- Purpose: the bearing and spacer of a finger joint in a robot hand, eight in each, so 8,000 a year.
- It joins two acrylic plates, each 4 ±0.15 mm thick with a reamed 5 mm hole. One plate carries the bush, the other turns on it.
- Nominal gap between the plates' facing sides: 2.5 mm.
- An M3 screw runs through the joint with a washer at each end and a lock nut, tightened to 0.4 N m over the nut's own drag. None of that force may reach the acrylic, and both plates must stay free at any thickness within the limits.
- In the gap, the 4 mm head of another screw stands 7.0 mm from the joint's axis.
- The hardest grasp loads the joint with about 25 N. The joint is greased and stays dry.

The screw's force needs a path that bypasses the plates. One aluminium piece gives it: a shank through the first plate, a flange in the gap and a sleeve through the second.

Shank and sleeve are each 4.3 mm long, so a plate keeps 0.15 to 0.45 mm of play whatever its sheet measures. The flange is 2.2 mm long; with 0.15 mm of play on either side it sets the 2.5 mm gap. At 7 mm across, it passes the nearby screw head by 1.5 mm.

Both ends are 4.95 mm across, to run in the 5 mm holes. Grasping puts 25 / (4.95 × 4) = 1.3 MPa on the bore. A torque of 0.4 N m pulls the screw to about 670 N, or 91 MPa on the chamfered end face, well under the alloy's yield.

It is turned from bar in one chucking, so shank and sleeve share an axis. Chamfers of 0.3 mm lead both ends into the plates.

The model, in FreeCAD:

```python
"""Pivot bush."""

import FreeCAD as App
import Part
from FreeCAD import Vector

PLATE = 4
M3_CLOSE = 3.1
PIVOT_BORE = 5
RUNNING = 0.05  # off the sleeve's diameter; put together with silicone grease
PLATE_PLAY = 0.15  # at each face: over the sheet's limits a plate keeps 0.15 to 0.45 of end play
THROUGH_PLATE = PLATE + 2 * PLATE_PLAY


def build(
    bore,
    eye,  # the holes that take the sleeve and the shank
    eye_t,
    play,  # at each face of the eye
    flange_d,
    flange,
    lead_in,
    shank=0,
):
    """A flange with a sleeve on which an eye turns. The flange is clamped to metal, or has a shank behind it that passes through an acrylic plate."""
    sleeve_d = eye - RUNNING
    length = shank + flange + eye_t + 2 * play

    sleeve = Part.makeCylinder(sleeve_d / 2, length)
    ends = [
        e for e in sleeve.Edges
        if isinstance(e.Curve, Part.Circle) and (shank or e.CenterOfMass.z > length / 2)
    ]
    sleeve = sleeve.makeChamfer(lead_in, ends)

    bush = Part.makeCylinder(flange_d / 2, flange, Vector(0, 0, shank))
    bush = bush.fuse(sleeve).removeSplitter()
    return bush.cut(Part.makeCylinder(bore / 2, length + 2, Vector(0, 0, -1)))


KNUCKLE_BUSH = dict(bore=M3_CLOSE, eye=PIVOT_BORE, eye_t=PLATE, play=PLATE_PLAY, flange_d=7, flange=0.5, lead_in=0.3)  # of the finger's first joint: it has no shank, and its flange is clamped to a metal bracket; the pivot bush takes its other sizes from it
PIVOT_BUSH = dict(KNUCKLE_BUSH, flange=2.2, shank=THROUGH_PLATE)

result = build(**PIVOT_BUSH)
Part.show(result)
```
